Four lithium battery modules stand in a row inside an airship's equipment pod and must stay at 20 °C through the night. Insulating walls enclose them. This wall covers the outer long side of the row's end module.

- The modules are 410 mm long and 180 mm high, with 1 mm of play at each end.
- The end walls of the enclosure lap over this wall's ends. A pad below and a cover above close flush with the modules' base and top.
- The pod's frame stands 33 mm from the space for the modules.
- The pod's air falls to about -40 °C. All walls together have 0.73 m² and may lose about 50 W.
- No load but handling; the wall stands on the pad.
- Four a year.

The neighbours fix the face: 410 + 2 = 412 mm long and 180 mm high. What is left to choose is material and thickness.

Foam board insulates, weighs little and can be cut from sheet with no tooling. At 0.028 W/mK, 25 mm of it on all walls loses 0.73 x 0.028 x 60 / 0.025 = 49 W. At 15 mm the loss would be 82 W, above the allowance. The conductivity is a typical value, so the heating power still has to be measured cold.

The 25 mm also leaves 8 mm to the pod's frame. The wall is a plain rectangle with square edges, which glue flat to the pad and butt against the end walls.

The part in build123d (millimetres):

```python
"""Battery side, drawn lying on its face: length along x, height along y, thickness up from z = 0."""

from functools import cache
from build123d import *

FOAM_T = 25
BATTERY_X = 246
BATTERY_PITCH = 124
BATTERY_PLAY = 1
UNITS = {  # length, width, height, inset of the four M5 inserts in the base, places on the deck
    "Payload": (380, 420, 360, 30, [(680, 0)]),
    "Battery": (410, 120, 180, 20, [(BATTERY_X, BATTERY_PITCH * (k - 1.5)) for k in range(4)]),
    "Solar charger": (200, 120, 60, 12, [(-125, 185)]),
    "DC converter": (120, 70, 35, 10, [(-100, 70)]),
    "Contactor": (90, 60, 55, 10, [(-100, -20)]),
    "Transponder": (140, 60, 35, 10, [(-100, -110)]),
    "Satellite modem": (150, 80, 40, 10, [(-100, -200)]),
    "Navigation unit": (70, 50, 25, 8, [(-400, 200)]),
    "Termination battery": (105, 55, 28, 8, [(-400, -130)]),
    "Termination receiver": (60, 40, 20, 8, [(-405, -205)]),
    "Ballast pump": (70, 130, 70, 10, [(-540, -180)]),
    "Ballast valve": (46, 36, 60, 8, [(-540, -40), (-540, 40)]),
}
UP = (Align.CENTER, Align.CENTER, Align.MIN)


def slab(width, length, thickness):
    with BuildPart() as part:
        Box(width, length, thickness, align=UP)
    return part.part


BATTERY_ROOM = (UNITS["Battery"][0] + 2 * BATTERY_PLAY, UNITS["Battery"][1] + 3 * BATTERY_PITCH + 2 * BATTERY_PLAY, UNITS["Battery"][2])


@cache
def make_battery_side():
    return slab(BATTERY_ROOM[0], BATTERY_ROOM[2], FOAM_T)


result = make_battery_side()
```
